- Cross wall of a pallet shuttle's frame: it carries the lift gearing and joins the side walls, and the cart is hoisted by it. 600 a year.
- Datum: y from the centreline, z from the rail.
- Side walls: inner faces at y = ±394, each with a slot 40 high centred at z 77.
- Gear axes at z 71: bearing housings Ø44 at y = ±121.25, each held by four M6 screws on a circle of 57, and fixed pins Ø25 at ±50.
- Vertical guide rails at y = ±205, with M5 screws at z 23, 83 and 143.
- At the front end, three M12 x 1 switches at y = -174, z 65, 95 and 135, see a pin on the lift's yoke.
- A wheel carriage passes through and sinks 33: bars 20 thick centred at y = ±352, tops at z 83, and a coupling Ø55 at y = +292, z 71. It is fitted from below.
- Deck underside at z 156, with M4 screws at y = -310, -80, 250 and 310; floor at 18, with M5 screws at y = -310, -20 and 240. Beyond y = ±340, lift plates come down to z 135.
- At the gear axes, 7.8 kN down with a pallet raised, then 9.8 kN up in a track change, every cycle.

The load reverses every cycle and has to cross the openings for the carriage, so this is a plate designed around its gates. I laser-cut it from 15 mm S355. The four gear bores and the rails' threads are finished in one set-up while the plate is loose, because gear centres cannot wait until after welding.

Tabs 10 long enter the side walls' slots for welding. The gates are open below. They leave 3 mm beside the bars, narrowing to 2.2 at the R8 corner, 5 above them, and 3 over the coupling.

The lift plates force the top edge down to 133 near the sides, which leaves a bridge 45 deep over each bar. With 4.9 kN at each side wall, taken as a hinge, nominal bending over the coupling is 4,900 x 104 / 7,430 = 69 MPa. The corners see much more, so they are round: R20 at the shoulder, R8 beside the narrow gate and R30 over the coupling. The M4 deck thread at y = 310 notches the top edge of the bridge over the coupling as well. The fatigue life of the corners and of this thread needs a test.

The M10 lifting threads sit at y = ±140, where the wall has its full depth.

The part in FreeCAD (millimetres):

```python
"""End wall, drawn flat: x is the brief's y, y is the brief's z, and the thickness runs from z = 0 to 15."""

import math
import FreeCAD as App
import Part
from FreeCAD import Vector

PITCH = {3: 0.5, 4: 0.7, 5: 0.8, 6: 1, 8: 1.25, 10: 1.5, 12: 1.75}
TAP_DRILL = {3: 2.5, 4: 3.3, 5: 4.2, 6: 5, 8: 6.8, 10: 8.5, 12: 10.2}
LEAD_IN = 0.5
SHAFT = 25
DECK = 160
DECK_T = 4
DECK_SCREWS_Y = (-310, -80, 250, 310)
WALL_Y = 394
WALL_LOW = 18
LIFTING_Y = 140  # threads for four swivel lifting eyes M10, 400 kg each, where the end walls have their full depth
END_T = 15
CROSS_TOP, CROSS_SHOULDER = DECK - DECK_T, 133
SHOULDER_Y, SHOULDER_R, GATE_R, GATE_ARCH_R = 321, 20, 8, 30  # the bridges over the gates bend both ways with every pallet, so their corners are round
TAB_Z, TAB_H, TAB_L = 77, 40, 10
FLOOR_SCREWS_Y = (-310, -20, 240)
CHAIN_P = 12.7
SMALL_TEETH = 14
MAIN_LINKS = 106
MAIN_Y = (MAIN_LINKS - SMALL_TEETH) / 4 * CHAIN_P
MAIN_Z = 71
TIE_T = 20
TIE_TOP = 83
DROP = 30
TRAVEL_BACK = 50
JAW_D = 55
TIE_Y = MAIN_Y + TRAVEL_BACK
MODULE = 2.5
PINION_TEETH = 17
IDLER_TEETH = 40
GEAR_Z = 71
PINION_R, IDLER_Y = MODULE * PINION_TEETH / 2, MODULE * IDLER_TEETH / 2
PINION_Y = 2 * IDLER_Y + PINION_R
CARTRIDGE_D = 44
CARTRIDGE_PCD = 57
LIFT = 40
RAIL_Y = 205
RAIL_HOLES_Z = (23, 83, 143)
LIFT_SWITCH_Y = -174
FLAG_Z = 135
LIFT_SWITCHES_Z = (FLAG_Z - LIFT - DROP, FLAG_Z - LIFT, FLAG_Z)  # they see one pin: main wheels down, all at rest, pallet up
Y, Z = Vector(0, 1, 0), Vector(0, 0, 1)
SIDES = (-1, 1)


def ring(pcd, count, start=0, x=0, y=0):
    angles = [math.radians(start + 360 * k / count) for k in range(count)]
    return [(x + pcd / 2 * math.cos(a), y + pcd / 2 * math.sin(a)) for a in angles]


def level(points, z, axis=Z):
    """Places at one height, each a point and the axis that points out of the material."""
    return [(Vector(x, y, z), axis) for x, y in points]


def drill(shape, places, d, depth):
    return shape.cut([Part.makeCylinder(d / 2, depth, point, -axis) for point, axis in places])


def tap(shape, places, m, depth):
    """Blind threads, drilled three pitches deeper."""
    shape = drill(shape, places, m, depth)
    return drill(shape, places, TAP_DRILL[m], depth + math.ceil(3 * PITCH[m]))


def fit_bore(shape, points, d, t):
    """Bores through a plate, with a lead-in on both faces."""
    shape = drill(shape, level(points, t), d, t)
    return shape.cut([Part.makeCone(d / 2 + LEAD_IN, d / 2, LEAD_IN, point, -axis)
                      for point, axis in level(points, t) + level(points, 0, -Z)])


def outline(*corners):
    """A flat outline from its corners: x, y and, if it has one, a radius."""
    points = [Vector(corner[0], corner[1], 0) for corner in corners]
    bends = []
    for k, corner in enumerate(corners):
        point = points[k]
        if len(corner) == 3:
            radius = corner[2]
            back = (points[k - 1] - point).normalize()
            ahead = (points[(k + 1) % len(points)] - point).normalize()
            half = back.getAngle(ahead) / 2
            length = radius / math.tan(half)
            middle = point + (back + ahead).normalize() * (radius / math.sin(half) - radius)
            bends.append((point + back * length, middle, point + ahead * length))
        else:
            bends.append((point,))
    edges = []
    for k, bend in enumerate(bends):
        edges.append(Part.LineSegment(bends[k - 1][-1], bend[0]).toShape())
        if len(bend) == 3:
            edges.append(Part.Arc(*bend).toShape())
    return Part.Face(Part.Wire(edges))


def mirrored(*corners):
    """The corners of a right half, followed by those of the left."""
    return corners + tuple((-corner[0], *corner[1:]) for corner in reversed(corners))


def cross_wall_outline():
    """The wall's outline: tabs for the side walls, and gates in which the carriage moves."""
    tie_in, tie_out, tie_gate = TIE_Y - 3, TIE_Y + TIE_T + 3, TIE_TOP + 5
    edge = ((WALL_Y, WALL_LOW), (WALL_Y, TAB_Z - TAB_H / 2), (WALL_Y + TAB_L, TAB_Z - TAB_H / 2), (WALL_Y + TAB_L, TAB_Z + TAB_H / 2),
            (WALL_Y, TAB_Z + TAB_H / 2), (WALL_Y, CROSS_SHOULDER), (SHOULDER_Y, CROSS_SHOULDER, SHOULDER_R), (SHOULDER_Y, CROSS_TOP))
    gate, gate_top = MAIN_Y - JAW_D / 2 - 5, MAIN_Z + JAW_D / 2 + 3
    return outline((-tie_out, WALL_LOW), (-tie_out, tie_gate, 5), (-tie_in, tie_gate, GATE_R), (-tie_in, WALL_LOW), (gate, WALL_LOW),
                   (gate, gate_top, GATE_ARCH_R), (MAIN_Y + 15, gate_top, GATE_ARCH_R), (MAIN_Y + 30, tie_gate, 10), (tie_out, tie_gate, 5),
                   (tie_out, WALL_LOW), *mirrored(*edge))


def cross_wall_threads(shape, t):
    shape = tap(shape, [(Vector(y, CROSS_TOP, t / 2), Y) for y in DECK_SCREWS_Y], 4, 10)
    return tap(shape, [(Vector(y, WALL_LOW, t / 2), -Y) for y in FLOOR_SCREWS_Y], 5, 10)


wall = cross_wall_outline().extrude(Z * END_T)
for side in SIDES:
    wall = fit_bore(wall, [(side * PINION_Y, GEAR_Z)], CARTRIDGE_D, END_T)
    wall = drill(wall, level(ring(CARTRIDGE_PCD, 4, 45, side * PINION_Y, GEAR_Z), END_T), 6, END_T)
    wall = fit_bore(wall, [(side * IDLER_Y, GEAR_Z)], SHAFT, END_T)
    wall = drill(wall, level([(side * RAIL_Y, z) for z in RAIL_HOLES_Z], END_T), 5, END_T)
wall = drill(wall, level([(LIFT_SWITCH_Y, z) for z in LIFT_SWITCHES_Z], END_T), 12, END_T)  # M12 x 1
wall = tap(wall, [(Vector(side * LIFTING_Y, CROSS_TOP, END_T / 2), Y) for side in SIDES], 10, 22)
wall = cross_wall_threads(wall, END_T)

result = wall.removeSplitter()
Part.show(result)
```
